A balancing cylinder hangs on a fixed pin at the back of a robot's column and swings about 20° as the arm moves. This part joins the two. On the pin sits a sealed roller bearing, 50 × 80 × 40. Toward the column the pin is 60 across right up to the bearing, and the column's face is 55 from the bearing's middle. On the outer side a cap of 72 across stands 12 beyond the bearing. The cylinder ends in an M36×2 stud, 34 long, whose shoulder lies 95 from the pin's axis; that joint is tightened to 650 Nm. The pull is up to 70 kN and never reverses. Outdoor-grade washing, 400 pieces a year.

A pull of 70 kN is modest for a piece that has to surround an 80 mm bearing, so plain S355 does, milled all round from solid.

The eye is 144 across and 58 thick. Beside the bearing that leaves two walls of 32 by 49 mm, and 70 000 / (2 × 32 × 49) = 22 MPa. Such thick walls also keep the pressed bearing round.

The bearing's seat is bored 0.04 under size from the outer side, down to a 9 mm shoulder on the column side. The opening in that shoulder is 72, so the 60 mm pin passes with 6 to spare. On the outside the bore runs on for 9 mm past the bearing, and most of the cap sits inside it.

A neck 90 wide leads to a flat end at 95, where the cylinder's shoulder bears. It's tapped M36×2 for the full length of the stud. Radii of 14 blend neck and eye, and paint protects the outside.

The model, in CadQuery:

```python
"""Rear eye."""

import math
import cadquery as cq

LEAD_IN = 1
PRESS = 0.04
PIVOT_BEARING = (50, 80, 40)
REAR_EYE = dict(d=144, wide=58, shoulder=9, neck=95, neck_wide=90, thread=36)
EYE_THREAD_LONG, FINE = 34, 2


def eye_outline(eye):
    """The corners where the neck leaves the round of an eye; the neck lies along x."""
    half = eye["neck_wide"] / 2
    return math.sqrt((eye["d"] / 2) ** 2 - half ** 2), half


def eye_faces(eye):
    """Below and above the middle of its bearing."""
    low = -PIVOT_BEARING[2] / 2 - eye["shoulder"]
    return low, low + eye["wide"]


EYE_BLEND = 14
eye = REAR_EYE
outer, (low, high) = PIVOT_BEARING[1], eye_faces(eye)

neck = (
    cq.Workplane("XY", origin=(0, 0, low))
    .center(eye["neck"] / 2, 0)
    .rect(eye["neck"], eye["neck_wide"])
    .extrude(eye["wide"])
)
part = (
    cq.Workplane("XY", origin=(0, 0, low))
    .circle(eye["d"] / 2)
    .extrude(eye["wide"])
    .union(neck)
    .edges("|Z")
    .filter(lambda e: abs(e.Center().x - eye_outline(eye)[0]) < 0.01)
    .fillet(EYE_BLEND)
)

# bearing shoulder and bearing seat
shoulder_r = (outer - 8) / 2
seat_r = (outer - PRESS) / 2
bore = (
    cq.Workplane("XZ")
    .polyline([
        (0, low),
        (shoulder_r, low),
        (shoulder_r, low + eye["shoulder"]),
        (seat_r, low + eye["shoulder"]),
        (seat_r, high - LEAD_IN),
        (seat_r + LEAD_IN, high),
        (0, high),
    ])
    .close()
    .revolve(360, (0, 0), (0, 1))
)

# neck thread
thread_deep = EYE_THREAD_LONG + 1.5 * FINE
neck_end = cq.Workplane("YZ", origin=(eye["neck"], 0, 0))
thread = neck_end.circle(eye["thread"] / 2).extrude(-thread_deep)
core = neck_end.circle((eye["thread"] - FINE) / 2).extrude(-(thread_deep + 3 * FINE))

result = part.cut(bore).cut(thread).cut(core)
```
